Each band guide of a metal band saw grips a 0.65 mm band between two pairs of rollers; one pair is fixed, and this post carries the other and must move it up to 0.5 mm nearer or farther, then stay put. It stands in a 7 mm bore through an iron head 16.5 mm high, which has an M4 thread in its side 12.5 mm above the underside, and it carries two 5 x 16 x 5 mm bearings, one on the other, from 1 to 11 mm below that underside, with inner rings 8.5 mm across. The 13 mm wide band is twisted by 45°: within 75 mm at the rear guide, which presses about 200 N sideways on the upper bearing, and within 132 mm at the front, which presses about 110 N on the lower; chips and dust are all round, the setting is made with a screwdriver from above, and 4,000 posts are needed a year.

Turning the post has to shift the rollers, so the 4.99 mm journal sits 0.5 mm off the axis of the 6.96 mm shank. From its middle position a quarter turn either way moves the rollers by 0.5 mm, and one degree by about 0.009 mm, fine enough to feel the roller begin to drag. A slot 1.2 mm wide in the top, which stands 1 mm above the head, takes the screwdriver. The M4 screw in the head then locks the shank.

The post is turned from free-cutting bar. The journal is cut in jaws bored off centre, threaded M5 at its end for a nut that clamps the inner rings, and the piece is blackened.

The shank's shoulder reaches at most 3.98 mm from the journal's axis, so it touches only the inner ring.

Twisting the band at the front takes 79,000 x 1.19 x 0.785/132 = 560 N·mm, or about 110 N on rollers 5 mm apart. At the shoulder, 7.5 mm from the lower roller's middle, this bends the journal by 110 x 7.5/12.2 = 68 MPa, more than the upper roller's 200 N at 2.5 mm.

The part in build123d (millimetres):

```python
"""Eccentric post. z points up along the journal's axis, from 7 mm below the head's underside."""

from build123d import *

Y = Vector(0, 1, 0)
Z = Vector(0, 0, 1)
CUT = Mode.SUBTRACT
HEAD_Z = (7, 23.5)
ROLLER_BORE = 5
ROLLER_Z = (-4, 1)
POST_D = 7
THROW = 0.5
POST_END = ROLLER_Z[0] - 6
POST_SHOULDER = ROLLER_Z[1] + 5
POST_TOP = HEAD_Z[1] + 1
POST_SLOT = (1.2, 1.5)
POST_PLAY = 0.04


def aim(at, way, across=None):
    """The place at a point whose z axis points along way."""
    way = Vector(way).normalized()
    return Plane(at, across or (Y.cross(way) if abs(way.Y) < 0.9 else way.cross(Z) * way.Y), way).location


def outline(*corners):
    """A sketch through corners (x, y) or (x, y, radius)."""
    area = sum(a[0] * b[1] - b[0] * a[1] for a, b in zip(corners, corners[1:] + corners[:1]))
    with BuildSketch(mode=Mode.PRIVATE) as sketch:
        Polygon(*[c[:2] for c in corners[:: 1 if area > 0 else -1]], align=None)
        for corner in corners:
            if len(corner) == 3 and corner[2]:
                fillet(sketch.vertices().sort_by_distance((*corner[:2], 0))[0], corner[2])
    return sketch.sketch


def block(xs, ys, zs, mode=Mode.ADD, on=Location()):
    with Locations(on * Pos(min(xs), min(ys), min(zs))):
        Box(*(abs(b - a) for a, b in (xs, ys, zs)), align=Align.MIN, mode=mode)


def boss(d, at, way, length, mode=Mode.ADD, on=Location(), tip=None):
    with Locations(on * aim(at, way)):
        if tip is None:
            Cylinder(d / 2, length, align=(Align.CENTER, Align.CENTER, Align.MIN), mode=mode)
        else:
            Cone(d / 2, tip / 2, length, align=(Align.CENTER, Align.CENTER, Align.MIN), mode=mode)


def turned(*corners, mode=Mode.ADD):
    """Revolves corners (r, z) or (r, z, radius) about z."""
    revolve(Plane.XZ * outline(*corners), Axis.Z, mode=mode)


def stepped(start, *steps, lead=0.5):
    """A shaft along z of steps (diameter, end), chamfered at both ends."""
    corners, z = [], start
    for d, end in steps:
        corners, z = corners + [(d / 2, z), (d / 2, end)], end
    first, last = corners[0][0], corners[-1][0]
    turned((0, start), (first - lead, start), (first, start + lead), *corners[1:-1], (last, z - lead), (last - lead, z), (0, z))


throw = THROW

with BuildPart() as post:
    stepped(POST_END, (ROLLER_BORE - 0.01, POST_SHOULDER + 1))
    boss(POST_D - POST_PLAY, (-throw, 0, POST_SHOULDER), Z, POST_TOP - POST_SHOULDER)
    chamfer(post.edges().group_by(Axis.Z)[-1], 0.5)
    if throw:
        block((-POST_D, POST_D), (-POST_SLOT[0] / 2, POST_SLOT[0] / 2), (POST_TOP - POST_SLOT[1], POST_TOP), CUT)

result = post.part
```
